The underside of a robot's screen head needs a removable closure through which its sensors watch the floor. Datum: the middle of the head's lower front edge; x runs toward the robot's own right, depth runs rearward. The moulded shell leaves an opening from 2.5 to 60 mm deep, 252.6 mm wide at the back and widening forward at 3.5 degrees a side. M3 posts end 2.5 mm above the underside at (±83, 42). A depth camera, 90 × 25 mm, with lenses within ±34 mm, looks down at (0, 42); a wide-angle lens of 14 mm passes through at (−67, 42). The fields of two more sensors cross at x ±107 ± 10 mm, 28 to 45 mm deep. The shell's back, 72 mm deep, has a gap 144 mm wide that must be closed up to a cover 22 mm above the underside. No load but handling; 500 a year.

The closure is flat, full of openings and turned up once at the back. I laser-cut it from 2 mm 5052 aluminium and fold one lip; a mould would cost far more than this shape is worth. It is tumbled and powder coated to blend with the plastic.

The flat is 57 mm deep and 252 mm wide at the back, and its ends lean 3.5 degrees like the opening, so the gap stays at about 0.3 mm. A tongue 143.2 mm wide runs on to the shell's back and turns up by 26 mm. That ends 26.5 mm above the underside, 4.5 mm higher than the cover's lower edge. It doesn't lap the cover, which is cut away there for the robot's spine; the spine stands 6 mm behind the lip and hides its edge from the rear, but from below the slot between them stays open.

The depth camera looks through an 84 × 20 mm window, smaller than its body, so no gap shows. The wide lens gets a 15 mm hole, and the two other sensors 24 mm square windows centred 34.5 mm deep, clear of their fields. Two M3 screws hold the plate.

The part in CadQuery (millimetres):

```python
"""Chin plate, drawn upside down: x toward the robot's own right, y rearward, z downward.

The origin lies 2.5 above the middle of the head's lower front edge, level with the plate's inner face.
"""

import math
import cadquery as cq

SIDES = (-1, 1)
CLEAR = {3: 3.4, 4: 4.5, 5: 5.5, 6: 6.6, 8: 9}
SHUT_OFF = 3.5


def pairs(*spots):
    """Each spot on both sides of the centre line."""
    return [(s * x, *rest) for s in SIDES for x, *rest in spots]


def tan(angle):
    return math.tan(math.radians(angle))


HEAD_D = 72
SKIN = 2.5
DEPTH_WINDOW = (84, 20)
WINDOW_CORNER = 6
CHIN_Z, CHIN, CHIN_SCREWS, FLOOR_CAMERA_X = 42, (252, 57, 2), pairs((83, 42)), -67
CHIN_MIDDLE = SKIN + 0.3 + CHIN[1] / 2
CHIN_R = 1
FLOOR_LENS = 15
SENSOR_X = 107
SENSOR_WINDOW = (24, 34.5)
NECK_GAP = (144, 130)
CHIN_LIP = (NECK_GAP[0] - 0.8, 26)


def rounded(width, height, r):
    """A rectangle with rounded corners."""
    return cq.Sketch().rect(width, height).vertices().fillet(r)


def chin_web():
    """The flat of the chin plate, up to where its bend begins."""
    width, depth, t = CHIN
    front, rear = CHIN_MIDDLE - depth / 2, CHIN_MIDDLE + depth / 2
    half = width / 2 + depth * tan(SHUT_OFF)  # its ends follow the rear shell's notch
    return (
        cq.Workplane("XY")
        .polyline([(-half, front), (half, front), (width / 2, rear), (-width / 2, rear)])
        .close()
        .extrude(t)
        .edges("|Z")
        .fillet(CHIN_R)
        .union(
            cq.Workplane("XY")
            .box(CHIN_LIP[0], HEAD_D - 2 * t - CHIN_MIDDLE, t, centered=(True, False, False))
            .translate((0, CHIN_MIDDLE, 0))
        )
        .pushPoints([(0, CHIN_Z)])
        .placeSketch(rounded(*DEPTH_WINDOW, WINDOW_CORNER))
        .cutThruAll()
        .pushPoints([(FLOOR_CAMERA_X, CHIN_Z)])
        .circle(FLOOR_LENS / 2)
        .cutThruAll()
        .pushPoints(pairs((SENSOR_X, SENSOR_WINDOW[1])))
        .placeSketch(rounded(SENSOR_WINDOW[0], SENSOR_WINDOW[0], 3))
        .cutThruAll()
        .pushPoints(CHIN_SCREWS)
        .circle(CLEAR[3] / 2)
        .cutThruAll()
    )


t = CHIN[2]

# the lip, bent to an inner radius of t
lip = (
    cq.Workplane("YZ")
    .moveTo(HEAD_D - 3 * t, t)
    .lineTo(HEAD_D - 2 * t, t)
    .tangentArcPoint((HEAD_D, -t), relative=False)
    .lineTo(HEAD_D, t - CHIN_LIP[1])
    .lineTo(HEAD_D - t, t - CHIN_LIP[1])
    .lineTo(HEAD_D - t, -t)
    .tangentArcPoint((HEAD_D - 2 * t, 0), relative=False)
    .lineTo(HEAD_D - 3 * t, 0)
    .close()
    .extrude(CHIN_LIP[0] / 2, both=True)
)

result = chin_web().union(lip)
```
